A small power supply has its fixing threads in its back, but the panel it hangs on can be reached only from the front once the cabinet is built. This part lets it be fitted and removed from there. Datum: the supply's centre on the upright panel, y up.

- Supply: 51 mm wide, 78 mm high, 0.17 kg. Two M3 threads in its back at y ±27.5, 4 mm deep.
- The panel is 2 mm sheet, with two M4 nuts at x ±18, y -50.
- The part must lie flat on the panel, with nothing standing out behind.
- Free space on the panel: x from -30 to 46, y from -84 to 42.
- Wires leave the supply's lower end, forward of the panel.
- Indoor, dry compartment.
- 600 a year.

The supply is screwed to the plate on the bench, from behind, and the plate is then screwed to the panel from the front. For that the plate has to show below the supply. It is 51 mm wide, like the supply, and 96 mm high: 78 mm behind the supply and a foot of 18 mm under it. The two M4 holes in the foot lie 11 mm below the supply's edge, so a key passes below the supply to reach the screws.

The M3 screws must not stand out behind, so they are countersunk. A 90° sink of 6.7 mm needs 1.7 mm of depth, which 3 mm plate gives with metal to spare. A 6 mm screw then enters the supply by 3 mm, short of the thread's 4 mm.

It is laser cut from S235, drilled, countersunk and zinc plated. With 0.17 kg to carry, strength plays no part.

CAD program (CadQuery, mm):

```python
"""Supply plate."""

import cadquery as cq

DECK = 3
CLEAR = {3: 3.4, 4: 4.5, 5: 5.5, 6: 6.6}  # ISO 273 clearance holes
SUPPLY = (51, 78, 28)
SUPPLY_SCREWS = [(0, -27.5), (0, 27.5)]
SUPPLY_FOOT, SUPPLY_PLATE_SCREWS, SUPPLY_SINK = 18, [(-18, -50), (18, -50)], 2.24 * 3  # it comes out at the front, on its plate


width, length, _ = SUPPLY
plate = (
    cq.Workplane("XY")
    .center(0, -SUPPLY_FOOT / 2)
    .rect(width, length + SUPPLY_FOOT)
    .extrude(DECK)
    .edges("|Z")
    .fillet(3)
    .faces(">Z")
    .workplane(origin=(0, 0, 0))
    .pushPoints(SUPPLY_PLATE_SCREWS)
    .hole(CLEAR[4])
    .faces("<Z")
    .workplane(origin=(0, 0, 0))
    .pushPoints(SUPPLY_SCREWS)
    .cskHole(CLEAR[3], SUPPLY_SINK, 90)
)

result = plate
```
